A launcher wheel runs directly on a motor shaft, and this part joins the two. Axial sizes are from the motor's face.

- Shaft: 8 mm, with a collar up to 1.9 mm, a 2 × 2 mm key from 12.5 to 22.5 mm that stands 0.8 mm proud, and its end at 35.7 mm. A push-on clip needs room beyond the part.
- The motor's two mounting screws stand 25.4 mm from the axis. Their heads reach 7.8 mm.
- Wheel: moulded, 28.575 mm bore, hub 10 mm thick with its middle at 19.9 mm, six 5.1 mm holes on a 47.625 mm circle. It is changed from the free end with 10-32 × 5/8 in screws.
- Up to 5,310 rpm both ways, 1.44 N m peak.
- 1,600 a year.

The wheel has to come off without disturbing the motor, so the hub stays on the shaft and holds the threads. It is turned from 6061 bar, reamed to 8 mm and broached for the key. At 1.44 N m the key presses with 1.44 / 0.004 = 360 N on 10 × 0.8 mm, or 45 MPa, which the alloy bears easily.

A 7 mm nose rests on the shaft's collar and lifts the flange to 8.9 mm, 1.1 mm over the screw heads that it turns above. The flange is 6 mm thick and tapped 10-32. The screws pass 10 mm of wheel and fill 5.9 mm of thread without coming out behind.

The spigot is 28.45 mm across, 0.125 mm under the wheel's bore, to keep the wheel true at speed. It is 11.5 mm long and stands 1.5 mm out of the wheel. The hub ends at 26.4 mm, which leaves 9 mm of shaft for the clip.

The part in CadQuery (millimetres):

```python
"""Keyed hub. z = 0 is the end of its nose, which rests on the shaft's collar, 1.9 mm from the motor's face; +z points to the shaft's free end."""

import cadquery as cq

IN = 25.4
NO_10 = (4.826, IN / 32)
BOLT_CIRCLE_R = 15 / 16 * IN
HUB_FLANGE_D = 2.25 * IN
KEY_HUB_PILOT = 28.45
MOTOR_SHAFT = 8
KEY = 2
KEYWAY_TO = 5
KEY_HUB_NOSE, KEY_HUB_FLANGE, KEY_HUB_BOSS, KEY_HUB_NOSE_D = 7, 6, 11.5, 16


def solid_of(profile):
    """A turned piece, its section closed along its axis."""
    return (
        cq.Workplane("XZ")
        .polyline([(0, profile[0][1]), *profile, (0, profile[-1][1])])
        .close()
        .revolve(360, (0, 0, 0), (0, 1, 0))
    )


def hub_profile(nose_d, nose, flange, pilot_d, boss):
    """(r, z) of a flanged hub, from its nose to the end of its pilot."""
    rim, pilot, back, end = HUB_FLANGE_D / 2, pilot_d / 2, nose + flange, nose + flange + boss
    return [(nose_d / 2 - 0.3, 0), (nose_d / 2, 0.3), (nose_d / 2, nose), (rim - 0.3, nose), (rim, nose + 0.3), (rim, back - 0.3), (rim - 0.3, back), (pilot, back), (pilot, end - 0.8), (pilot - 0.8, end)]


def keyed_bore(length):
    """For the 8 mm motor shaft and its 2 x 2 key."""
    keyway = cq.Workplane("XY").rect(KEYWAY_TO, KEY, centered=(False, True)).extrude(length)
    return cq.Workplane("XY").circle(MOTOR_SHAFT / 2).extrude(length).union(keyway)


KEY_HUB = hub_profile(KEY_HUB_NOSE_D, KEY_HUB_NOSE, KEY_HUB_FLANGE, KEY_HUB_PILOT, KEY_HUB_BOSS)


def make_keyed_hub():
    length = KEY_HUB[-1][1]
    bolt_holes = (
        cq.Workplane("XY")
        .polarArray(BOLT_CIRCLE_R, 0, 360, 6)
        .circle(NO_10[0] / 2)  # tapped 10-32
        .extrude(length)
    )
    return solid_of(KEY_HUB).cut(keyed_bore(length)).cut(bolt_holes)


result = make_keyed_hub()
```
